- Hangs a removable cabinet side panel of about 3 kg on the edge of the cabinet's floor pan.
- Datum: the panel's inner face.
- Floor pan's edge: an upright flange 1.52 thick and 375 long. Its outer face is 19.8 from the datum, and its top edge is free.
- The panel's rim is folded inward and ends 19.8 from the datum, so it meets the flange's outer face and stops the panel there.
- The panel's own weight must rest on that top edge.
- The fitter hangs it without seeing the flange, so it must find its own way on.
- To come off, the panel is lifted up and outward. A lock at the top holds it otherwise.
- It must be joined to the panel before painting.
- 6,000 a year, two per cabinet.

A fitter working blind needs a wide mouth that narrows to a close fit. A strip folded to a Z gives both.

The first leg, 16 high, lies on the panel for welding. The middle leg crosses to the flange and rests on its top edge. The last leg drops 14 behind the flange and flares inward by 20°. At its tip the mouth is about 6 wider than the flange needs; at the top only about 1 is left, so the panel hangs without much rattle. The same slope guides the panel up and outward when it is taken off.

The strip is 300 long, which keeps the panel from tilting and leaves room at both ends of the flange.

It is 1.21 DC01, the panel's own gauge, laser-cut, folded twice and coated with the panel.

The part in CadQuery (millimetres):

```python
"""Panel hook. Z = 0 is the panel's inner face; Z runs into the cabinet and Y runs up."""

from math import cos, radians, sin, tan
import cadquery as cq

PANEL_T = 1.21
BEND_R = 1.5
HOOK_L, HOOK_W, HOOK_LIP, HOOK_FLARE = 300, 23.3, 14, 20  # a strip that hangs on the bottom pan's flange
HOOK_SECTION = [(16, PANEL_T), (0, PANEL_T), (0, HOOK_W), (-HOOK_LIP, HOOK_W + HOOK_LIP * tan(radians(HOOK_FLARE)))]

flare = radians(HOOK_FLARE)
lip_y, lip_z = HOOK_SECTION[-1]
inside = [
    (16, 0),
    (-PANEL_T, 0),
    (-PANEL_T, HOOK_W - PANEL_T * tan(radians(90 - HOOK_FLARE) / 2)),
    (lip_y - PANEL_T * sin(flare), lip_z - PANEL_T * cos(flare)),
]


def bend_edge(corner):
    """Selects the long edge at a corner of the section."""
    return cq.selectors.NearestToPointSelector((0, *corner))


hook = (
    cq.Workplane("YZ")
    .polyline(HOOK_SECTION + inside[::-1])
    .close()
    .extrude(HOOK_L / 2, both=True)
    .edges(bend_edge(HOOK_SECTION[1]) + bend_edge(inside[2]))
    .fillet(BEND_R)
    .edges(bend_edge(inside[1]) + bend_edge(HOOK_SECTION[2]))
    .fillet(BEND_R + PANEL_T)
)

result = hook
```
